A welding robot stands on a welded steel table. This rail joins two of the table's legs, directly under the top plate, on the left and on the right.

- The legs are 60 mm square tubes with 6 mm corner radii, their centres 510 mm apart. The rail fills the gap between their facing sides.
- Its upper side lies against the underside of the top plate along its whole length.
- Worst load: the arm's tipping moment of 3,600 N m over rails 510 mm apart, plus half the arm's weight, comes to 8.2 kN downward. Take it at mid-length.
- The rail is welded to both legs and painted with the table. People steady themselves on the table, so no sharp edge may be left within reach.
- Indoor welding shop, 0 to 45 °C.
- 2,000 a year.

The gap between the legs is 510 − 60 = 450 mm, so the rail is a 450 mm length of hollow section with square-sawn ends. S235 welds readily and needs no forming.

I choose 60 × 60 × 4 mm. With 8.2 kN at mid-span and the ends taken as hinged, the moment is 8,200 × 450 / 4 = 923 N m. The section modulus is about 15,000 mm³, which gives 62 MPa against a yield of 235. The welded ends and the top plate lower it further.

A rail as wide as the leg lies flush with it on both sides. Its end corners then stand over the leg's rounded corners, where a hand can find them, so the outline of each end has a 0.5 mm chamfer, made on the grinder after sawing. There are no holes: the rail is only welded.

The model, in build123d:

```python
"""Side rail. As wide as a leg, so that its ends stand clear of the leg's round corners."""

from build123d import *

CUT = Mode.SUBTRACT
HERE = Location()
WAYS = {"+X": (1, 0, 0), "-X": (-1, 0, 0), "+Y": (0, 1, 0), "-Y": (0, -1, 0), "+Z": (0, 0, 1), "-Z": (0, 0, -1)}
EDGE_BREAK = 0.5
LEG_AT = 255
RAIL_LONG = 2 * LEG_AT - 60
SIDE_RAIL = (60, 60, 4, 6, RAIL_LONG)


def outline(corners):
    """A polygon; a third number rounds that corner."""
    with BuildSketch() as sketch:
        with BuildLine():
            Polyline(*[c[:2] for c in corners], close=True)
        make_face()
        for u, v, r in (c for c in corners if len(c) > 2 and c[2]):
            fillet(sketch.vertices().sort_by_distance((u, v, 0))[0], r)
    return sketch.sketch


def rect(u0, u1, v0, v1, r=0):
    return outline([(u0, v0, r), (u1, v0, r), (u1, v1, r), (u0, v1, r)])


def centred(wide, high, r=0, at=(0, 0)):
    return rect(at[0] - wide / 2, at[0] + wide / 2, at[1] - high / 2, at[1] + high / 2, r)


SKETCH_PLANES = {"X": Plane.YZ, "Y": Plane.XZ, "Z": Plane.XY}


def each(things):
    """One thing or a list of them, as a list."""
    return things if isinstance(things, list) else [things]


def pad(sketch, axis, start, end, mode=Mode.ADD, draft=0, at=HERE):
    """Extrudes a sketch along an axis of each place. Its coordinates are (y, z) on X, (x, z) on Y and (x, y) on Z."""
    along, plane = Vector(WAYS["+" + axis]), SKETCH_PLANES[axis]
    solid = extrude(sketch, abs(end - start), taper=draft, mode=Mode.PRIVATE)
    if plane.z_dir.dot(along) * (end - start) < 0:
        solid = solid.mirror(Plane.XY)
    add([place * Pos(along * start) * plane.location * solid for place in each(at)], mode=mode)


def break_outline(part, *places):
    """Chamfers the outlines of the faces that lie in the planes of those places."""
    faces = [face for plane in map(Plane, places) for face in part.faces().filter_by(plane) if plane.contains(face.center(), 0.001)]
    chamfer([edge for face in faces for edge in face.outer_wire().edges()], EDGE_BREAK)


def hollow_section(wide, high, wall, radius, length):
    with BuildPart() as part:
        pad(centred(wide, high, radius), "Z", -length / 2, length / 2)
        pad(centred(wide - 2 * wall, high - 2 * wall, radius - wall), "Z", -length / 2, length / 2, CUT)
    return part.part


with BuildPart() as part:
    add(hollow_section(*SIDE_RAIL))
    break_outline(part, Pos(0, 0, -RAIL_LONG / 2), Pos(0, 0, RAIL_LONG / 2))

result = part.part
```
